The lid of a robot vacuum's dust bin must seal on a 112 x 63.5 mm rim through a 2 mm foam gasket squeezed by about 30 percent, hold against 30 kPa of suction, and come off by hand for emptying. In the middle of each long side the bin has a lug 9 mm wide that stands out by 1 mm, its underside 10 mm below the rim; there is 5.6 mm of room above the rim, and 3 mm beside the bin over a width of 15 mm at the lugs. The full bin is also lifted by this lid, with two fingers under a separate bar 7 mm wide and 3 mm thick that may not stand above it, and the owner should see how full it is; yearly need 200,000.

Clear polycarbonate shows the dirt and is tough enough for snap hooks. The lid is injection moulded with a 2 mm top. As a flat plate held at its edges over 58 mm, it sees about 15 MPa at 30 kPa, well within what the material bears.

A 4 mm deep skirt finds the inside of the rim. Two hooks, 14 mm wide and 1.4 mm thick, reach 0.9 mm under the lugs and draw the gasket down to 1.4 mm. Over their 11 mm length that snap strains them by about 1.5 percent. That holds for a rounded root only: in a sharp inner corner, polycarbonate cracks when it is bent again and again. So each hook meets the lid's underside in a radius of 0.6 mm on either side of its window. The radius ends 0.8 mm above the bin's rim, clear of the lug. A window above each barb lets the mould form it without a slide.

There is no height for a raised handle, so the top has a hollow of 50 x 28 mm, 15 mm deep. The bar lies across it on two ledges, to which it is welded, since the bin hangs on it. It is flush with the top, and leaves 12 mm below for the fingers.

CAD program (CadQuery, mm):

```python
"""Bin lid. Two hooks draw it on to its gasket; two fingers reach under the handle in its hollow.

It is drawn where it lies in the robot: the bin's rim is at z = 94, and its long sides run along x.
"""

import cadquery as cq

THIN = 2.0
COVE = 0.8
BIN = (-95, 17, -34, 29.5)
BIN_Z = (44.6, 94)
BIN_HOOK_X = -39
BIN_LUG_Z = 84


def prism(x0, x1, y0, y1, z0, z1, r=0, grow=0, draft=0):
    """A rectangle extruded from z0 to z1; it narrows on the way by the draft. r rounds its corners."""
    sketch = cq.Sketch().rect(abs(x1 - x0) + 2 * grow, abs(y1 - y0) + 2 * grow)
    if r:
        sketch = sketch.vertices().fillet(r).reset()
    plane = cq.Plane(((x0 + x1) / 2, (y0 + y1) / 2, z0), (1, 0, 0), (0, 0, z1 - z0))
    return cq.Workplane(plane).placeSketch(sketch).extrude(abs(z1 - z0), taper=draft)


def rooted(solid, z, r=COVE):
    """A wall, rib or boss from where it hangs from a floor at z, with a cove round its root."""
    floor = cq.Workplane(origin=(0, 0, z)).box(600, 600, 20, centered=(True, True, False))
    root = cq.selectors.BoxSelector((-200, -200, z - 0.01), (200, 200, z + 0.01))
    return floor.union(solid).edges(root).fillet(r).cut(floor)


BIN_LID_Z = BIN_Z[1] + 1.4
GRIP, GRIP_DEPTH, HANDLE = (BIN_HOOK_X - 25, BIN_HOOK_X + 25, -10, 18), 15, (7, 3)


def bin_sides():
    """For each long side of the bin: its y, and the way outward."""
    return zip(BIN[2:], (-1, 1))


def lid_windows():
    """Over each barb of the bin's lid."""
    top, x = BIN_LID_Z + THIN, BIN_HOOK_X
    return [
        prism(x - 5, x + 5, y - way * 0.8, y + way * 6, top, BIN_LUG_Z, draft=3).intersect(
            prism(x - 9, x + 9, y - way * 6, y + way * 1.3, top, BIN_LUG_Z, draft=0.5)
        )
        for y, way in bin_sides()
    ]


z, x = BIN_LID_Z, BIN_HOOK_X
part = prism(*BIN, z, z + THIN, r=4.4, grow=0.4)
part = part.union(prism(*BIN, z, z - 4, r=1.25, grow=-2.75, draft=0.5))
part = part.cut(prism(*BIN, z, z - 4, r=1, grow=-4.3, draft=-1).faces(">Z").edges().fillet(COVE))

for y, way in bin_sides():
    # The hook is trimmed from a larger one, so that only its inner root, which the snap stretches, keeps a cove
    hook = rooted(prism(x - 9, x + 9, y + way * 1.1, y + way * 5, z, BIN_LUG_Z - 3, draft=0.5), z, 0.6)
    hook = hook.intersect(prism(x - 7, x + 7, y, y + way * 2.5, z, BIN_LUG_Z - 3, draft=0.5))
    barb = (
        cq.Workplane("YZ", origin=(x, 0, 0))
        .polyline([(y + way * d, BIN_LUG_Z - h) for d, h in ((1.5, 0), (0.1, 0), (0.1, 0.4), (1.5, 3))])
        .close()
        .extrude(4, both=True)
    )
    part = part.union(prism(x - 7, x + 7, y - way, y + way * 2.5, z, z + THIN)).union(hook).union(barb)

for window in lid_windows():
    part = part.cut(window)

grip = prism(*GRIP, z, z - GRIP_DEPTH, r=7, grow=1.8, draft=3).faces("<Z").edges().fillet(1.5 * THIN)
hollow = prism(*GRIP, z + THIN, z + THIN - GRIP_DEPTH, r=5, draft=3).faces("<Z").edges().fillet(THIN / 2)
part = part.union(rooted(grip, z, THIN / 2)).cut(hollow)

for y, way in zip(GRIP[2:], (-1, 1)):
    finger = prism(
        x - 1.2, x + 1.2, y + way * 0.3, y - way * 3, z + 1.4 - GRIP_DEPTH, z + THIN - HANDLE[1], draft=0.5
    )
    part = part.union(finger.intersect(prism(*GRIP, z, z - GRIP_DEPTH, r=6, grow=1, draft=3)))

result = part
```
